- Job: stiffen the plate that holds a breaker's oil buffer, and carry the operations counter.
- Plate: stainless, 8 mm thick and 48 mm high, spanning 224 mm between two 3 mm stainless walls. The buffer's Ø20 hole is at mid-span, 24 mm below the upper edge, where this part sits.
- Datums: the middle of the plate's thickness, and mid-span.
- Blow at each opening, square to the plate: at most 41 J over 12.5 mm, a mean of 3.3 kN; 10,000 times.
- The counter stands on top, from -15 to +35 mm across the plate. Its two M3 threads are at +9.5 mm, 28 and 48 mm from mid-span, and are screwed from below.
- The counter's figures are read from below between +22 and +30 mm; keep that open.
- Inside a heated IP54 box. Quantity: 600 a year.

The buffer plate is weak in just the direction in which it is struck. Taken as supported at its ends, it sees 3,280 N × 224 / 4 = 184 N m. Beside the buffer's hole it has 28 × 8² / 6 = 299 mm³, which would mean about 615 MPa.

A flat strip 30 mm wide and 6 mm thick, laid on the upper edge, puts its width in line with the blow. Strip and plate together have 13,500 + 1,195 = 14,700 mm⁴, and the stress falls to about 190 MPa. Welding the strip to both walls as well as to the plate lowers it further.

It is cut from stainless 304 plate, like what it is welded to. It overhangs the plate by 11 mm on each side. The two Ø3.4 holes lie in the middle of one overhang, so the screw heads clear the plate by 2.7 mm. A fillet weld of 3 mm throat reaches 4.2 mm out from the plate and would foul them, so on that side the weld is left out between 22 and 54 mm from mid-span; on the other side it runs through. The edge at +15 mm stays 7 mm short of the counter's window.

The part in OpenSCAD (millimetres):

```openscad
// Buffer rib. Welded along the plate's upper edge.

$fn = 96;

clear_3 = 3.4;
box_w = 230;
box_t = 3;
wall_y = box_w / 2;
inner_y = wall_y - box_t;
buffer_rib = [30, 6];
counter_y = 32;
counter_screws = [[24.5, -4], [24.5, 16]];
eps = 0.01;

width = buffer_rib[0];
thickness = buffer_rib[1];

module holes(diameter, at) {
    for (p = at)
        translate([p[0], p[1], -eps])
            cylinder(d = diameter, h = thickness + 2 * eps);
}

difference() {
    translate([-width / 2, -inner_y, 0])
        cube([width, 2 * inner_y, thickness]);
    holes(clear_3, [for (s = counter_screws) [s[0] - width / 2, counter_y + s[1]]]);
}
```
